The shaft joins everything that floats in an air-bearing stage. Take the lower shoulder as datum, z up.
- Fixed aluminium sleeve: 60 mm bore, 46 mm between thrust faces. Leave a film of 0.012 mm on every side. Both may warm by 30 K.
- Upper plate: 28 mm recess, 3 mm deep; six M5 screws, evenly spaced on a 42 mm circle with the first on the x axis, that reach 9.5 mm into the shaft; loose hole, 4.5 mm deep, for a 3 x 8 mm dowel at (0, 21).
- Lower plate: 13 mm thick, 28 mm bore, the same screw circle and reach, dowel hole at (0, 21).
- Motor hub, under the lower plate: 25 mm bore, 4.5 mm deep, to be centred within 0.01 mm of play.
- A clear hole of at least 18 mm runs through.

Peak torque is 1.37 N m, speed 1,200 rpm. We build 200 a year.

The films fix the journal: 59.976 mm across and 46.024 mm between shoulders. I use 6061 like the sleeve. Steel would change the diametral clearance by 11e-6 x 60 x 30 = 0.020 mm when warm, against 0.024 mm in all.

Both plates centre on 27.97 mm pilots. The lower one steps down to a 24.99 mm nose that reaches 4 mm into the hub, so the hub's position does not depend on the plate. Journal, pilots and nose are ground in one holding.

M5 threads 11.5 mm deep from each end leave 6.5 mm of metal under the journal surface. The through hole is 20 mm. Only the journal is hard-anodised and lapped. The shoulders do not run, so they stay bare and are ground last, to match the length of the sleeve that the shaft will live in.

The model, in CadQuery:

```python
"""Journal shaft."""

import math
import cadquery as cq


def polar(radius, angle):
    return radius * math.cos(math.radians(angle)), radius * math.sin(math.radians(angle))


def bolt_circle(diameter, count, start=0):
    return [polar(diameter / 2, start + 360 * k / count) for k in range(count)]


PITCH = {2: 0.4, 3: 0.5, 4: 0.7, 5: 0.8, 6: 0.8}
RUN_OUT = 2  # pitches drilled past a blind thread
DOWEL_TIGHT_D, DOWEL_SEAT = 2.98, 4.5  # the reamed hole
EDGE = 0.5  # edge break and lead-in
GROUND_PLAY, CENTRING_PLAY = 0.03, 0.01  # off the shaft's ground pilots, and off its nose in the hub
APERTURE = 20
FILM = 0.012  # each shaft is ground to match its sleeve
JOURNAL_D, SLEEVE_L = 60, 46
SHAFT_L = SLEEVE_L + 2 * FILM
PILOT_D = 28
PILOT_L = 2.5
NOSE_D = 25
NOSE_L = 4
SHAFT_SCREWS, SHAFT_THREAD = bolt_circle(42, 6), 11.5
SHAFT_DOWEL = polar(21, 90)
PLATE_T = 13
PILOT_STEP = 1 - PLATE_T  # where the lower pilot steps down to the nose


def tap_drill(size):
    return round(size - PITCH[size], 1)


def drill(body, points, d, depth):
    """Blind holes into both end faces of the journal."""
    for z, reach in ((SHAFT_L, -depth), (0, depth)):
        body = body.cut(cq.Workplane(origin=(0, 0, z)).pushPoints(points).circle(d / 2).extrude(reach))
    return body


def tap(body, points, size, depth):
    body = drill(body, points, size, depth)
    return drill(body, points, tap_drill(size), depth + RUN_OUT * PITCH[size])


def turned(d, bottom, top):
    return cq.Workplane(origin=(0, 0, bottom)).circle(d / 2).extrude(top - bottom)


nose = turned(NOSE_D - CENTRING_PLAY, -PLATE_T - NOSE_L, PILOT_STEP).edges("<Z").chamfer(EDGE)
lower_pilot = turned(PILOT_D - GROUND_PLAY, PILOT_STEP, 0).edges("<Z").chamfer(EDGE)
journal = turned(JOURNAL_D - 2 * FILM, 0, SHAFT_L).edges("<Z or >Z").chamfer(EDGE)
upper_pilot = turned(PILOT_D - GROUND_PLAY, SHAFT_L, SHAFT_L + PILOT_L).edges(">Z").chamfer(EDGE)

shaft = (
    journal.union(lower_pilot).union(nose).union(upper_pilot)
    .faces(">Z").workplane().hole(APERTURE)
    .faces("<Z or >Z").edges(cq.selectors.RadiusNthSelector(0)).chamfer(EDGE)
)
shaft = tap(shaft, SHAFT_SCREWS, 5, SHAFT_THREAD)
shaft = drill(shaft, [SHAFT_DOWEL], DOWEL_TIGHT_D, DOWEL_SEAT)

result = shaft
```
